This sliding pin locks an axis of a laboratory turntable by hand. It runs in a 12 mm bore 96 mm long; positions are measured back from the bore's front end. When free, its nose stands 6 mm out, and a 14 mm stroke takes it into a slot 12.1 mm wide. Locked, it takes up to 2.4 kN sideways, 15 mm in front of the bore. A handle with an 8 mm stem and an M5 thread joins it 51 mm back in the free position, through a gate that opens the bore from 33 to 55 mm. A sensor 82 mm back must see it when free and lose it when locked. It should stay where it is put and slide smoothly; 40 are needed each year.

Bending decides the material. The side load gives 2.4 kN × 15 mm = 36 N m at the bore's mouth, and about 370 MPa at the weakest section, the ring groove. The bolt is therefore 42CrMo4, turned, hardened and ground to 11.96 mm, which also resists wear in the bore.

It is 90 mm long. The tail lies 84 mm back when free, over the sensor, and 70 mm back when locked, well clear of it.

One groove, 9.4 mm in diameter and 2.2 mm wide, holds a greased 1.5 mm O-ring. Squeezed 13%, the ring gives enough drag to hold the bolt in place. It sits 25 mm back and moves to 11 mm, so it never crosses the edges of the gate.

The handle screws into an M5 cross hole with an 8.2 mm spot face, which gives its stem a flat seat. A 1.5 mm chamfer leads the nose into the slot.

The model, in build123d:

```python
"""Lock bolt."""

import math
from functools import cache
from build123d import *

FIT = 0.04  # comes off the bolt's diameter, so that it slides in its bore
EDGE = 0.5  # broken edges


def polar(r, angle):
    return (r * math.cos(math.radians(angle)), r * math.sin(math.radians(angle)))


BOLT_D = 12
BOLT_L = 90
BOLT_OUT = 6
HANDLE_Y = -51
HANDLE_D = 8
HANDLE_SEAT = 4
GROOVES, GROOVE_D, GROOVE_W = (-25,), 9.4, 2.2  # one greased O-ring, squeezed 13%
DOWN = (Align.CENTER, Align.CENTER, Align.MAX)


def on(plane, points):
    """Places on a work plane; on a level one, the points keep the piece's own x and y."""
    flip = -1 if plane.z_dir.Z < -0.99 else 1
    return [plane.location * Pos(x, flip * y) for x, y in points]


def holes(plane, points, d, depth):
    with Locations(*on(plane, points)):
        Cylinder(d / 2, depth, align=DOWN, mode=Mode.SUBTRACT)


def broken(section):
    """The points (r, z) of a turned section, from corners (diameter, z) or (diameter, z, chamfer)."""
    plain, points = [Vector(c[0] / 2, c[1]) for c in section], []
    for k, corner in enumerate(section):
        here, near = plain[k], (plain[k - 1], plain[(k + 1) % len(plain)])
        points += [here + (p - here).normalized() * corner[2] for p in near] if len(corner) > 2 else [here]
    return [(p.X, p.Y) for p in points]


def half_section(section):
    with BuildSketch(Plane.XZ) as sketch:
        with BuildLine():
            Polyline(*broken(section), close=True)
        make_face()
    return sketch.sketch


def side_of(d, z, angle=0):
    """The work plane that touches a round of that diameter at that height."""
    return Plane((*polar(d / 2, angle), z), (0, 0, 1), (*polar(1, angle), 0))


BOLT_TAIL = BOLT_OUT - BOLT_L
BOLT_SECTION = [(0, BOLT_TAIL), (BOLT_D - FIT, BOLT_TAIL, EDGE),
                *[(d, y + side * GROOVE_W / 2) for y in GROOVES for d, side in ((BOLT_D - FIT, -1), (GROOVE_D, -1), (GROOVE_D, 1), (BOLT_D - FIT, 1))],
                (BOLT_D - FIT, BOLT_OUT, 1.5), (0, BOLT_OUT)]


@cache
def make_lock_bolt():
    side = side_of(BOLT_D, HANDLE_Y, 180)
    with BuildPart() as part:
        revolve(half_section(BOLT_SECTION))
        holes(side, [(0, 0)], HANDLE_D + 0.2, BOLT_D / 2 - HANDLE_SEAT)
        holes(side, [(0, 0)], 5, BOLT_D)
    return part.part


result = make_lock_bolt()
```
